Wanted: the pinion for a 10 mm brushed motor in a small servo, 100,000 a year. Measure from the motor's front face.

The steel shaft is 0.8 mm in diameter and ends at 2.8 mm. From 1.1 to 2.5 mm it carries a straight knurl, 0.88 mm across. The motor's nose stands 0.7 mm proud of the front face and must not be touched.

The pinion drives a nylon wheel on a parallel axis 5.4 mm away at 5:1. The wheel has 45 teeth, module 0.2, 25° pressure angle, shift -0.35 and tip radius 4.63 mm. It lies between 1.0 and 1.7 mm, and can float up by 0.15 mm.

Stall torque is 1.9 mN m, and unloaded speed is 20,000 rpm. The part must never slip on the shaft.

Five to one against 45 teeth means nine teeth. At module 0.2 the root radius is 0.72 mm, which leaves only 0.32 mm of wall over the shaft. A plastic pinion that thin would creep and lose its grip on the knurl, so I choose brass.

Drawn pinion rod already has the teeth. Each piece is drilled to 0.8 mm, countersunk, parted off and tumbled, with no tooth cutting. C360 machines cleanly at this size.

The wheel needs less than a millimetre of face, but the pinion is 2.0 mm long, so that it covers the whole 1.4 mm knurl. It ends flush with the shaft's tip and stays 0.1 mm clear of the motor's nose. A small countersink at the lower end starts it straight on the shaft.

Tooth force at stall is 1.9 mN m / 0.9 mm = 2.1 N.

CAD program (FreeCAD, mm):

```python
"""Pinion. Pressed on the knurl of the motor's shaft. Z = 0 is its lower end, 0.8 mm above the motor's front face"""

import math
import FreeCAD as App
import Part
from FreeCAD import Vector

CENTRES = 6.0
OUTPUT_X = -5.7
IDLER_X = OUTPUT_X + CENTRES
MOTOR_X = -OUTPUT_X
STAGE_1 = (0.2, (9, 0.35, 1.16), (45, -0.35, 4.63))
PRESSURE_ANGLE = 25
ROOT_CLEARANCE = 0.05
PINION_FACE = 2.0
CRUSH = 0.05
MOTOR_SHAFT_D = 0.8


def polar(radius, degrees):
    return Vector(radius * math.cos(math.radians(degrees)), radius * math.sin(math.radians(degrees)), 0)


def spline(points):
    curve = Part.BSplineCurve()
    curve.interpolate(points)
    return curve.toShape()


def toothed(module, gear, root, backlash, first_tooth):
    """Involute spur gear outline with full round roots, one tooth centred at the angle first_tooth."""
    teeth, shift, tip = gear
    alpha = math.radians(PRESSURE_ANGLE)
    base = module * teeth / 2 * math.cos(alpha)
    foot = max(base, root + 0.4 * module)
    thickness = module * (math.pi / 2 + 2 * shift * math.tan(alpha)) - backlash

    def half_angle(radius):
        roll = math.acos(min(base / radius, 1))
        return math.degrees(thickness / (module * teeth) + math.tan(alpha) - alpha - math.tan(roll) + roll)

    radii = [foot + (tip - foot) * k / 4 for k in range(5)]
    pitch = 360 / teeth
    rising = [polar(r, first_tooth - half_angle(r)) for r in radii]
    falling = [polar(r, first_tooth + half_angle(r)) for r in reversed(radii)]
    tooth = [
        spline(rising),
        Part.Arc(rising[-1], polar(tip, first_tooth), falling[0]).toShape(),
        spline(falling),
        Part.Arc(falling[-1], polar(root, first_tooth + pitch / 2), polar(foot, first_tooth + pitch - half_angle(foot))).toShape(),
    ]
    edges = [edge.rotated(Vector(0, 0, 0), Vector(0, 0, 1), k * pitch) for k in range(teeth) for edge in tooth]
    return Part.Face(Part.Wire(edges))


def pinion_outline(stage, toward, centres=CENTRES):
    """The pinion of a stage, a tooth pointing at its wheel."""
    module, pinion, (_, _, wheel_tip) = stage
    return toothed(module, pinion, centres - wheel_tip - ROOT_CLEARANCE, 0, toward)


pinion = pinion_outline(STAGE_1, 180, MOTOR_X - IDLER_X).extrude(Vector(0, 0, PINION_FACE))
pinion = pinion.cut(Part.makeCylinder(MOTOR_SHAFT_D / 2, PINION_FACE + 1))
sink_radius = MOTOR_SHAFT_D / 2 + CRUSH
pinion = pinion.cut(Part.makeCone(sink_radius, 0, sink_radius))

result = pinion
Part.show(result)
```
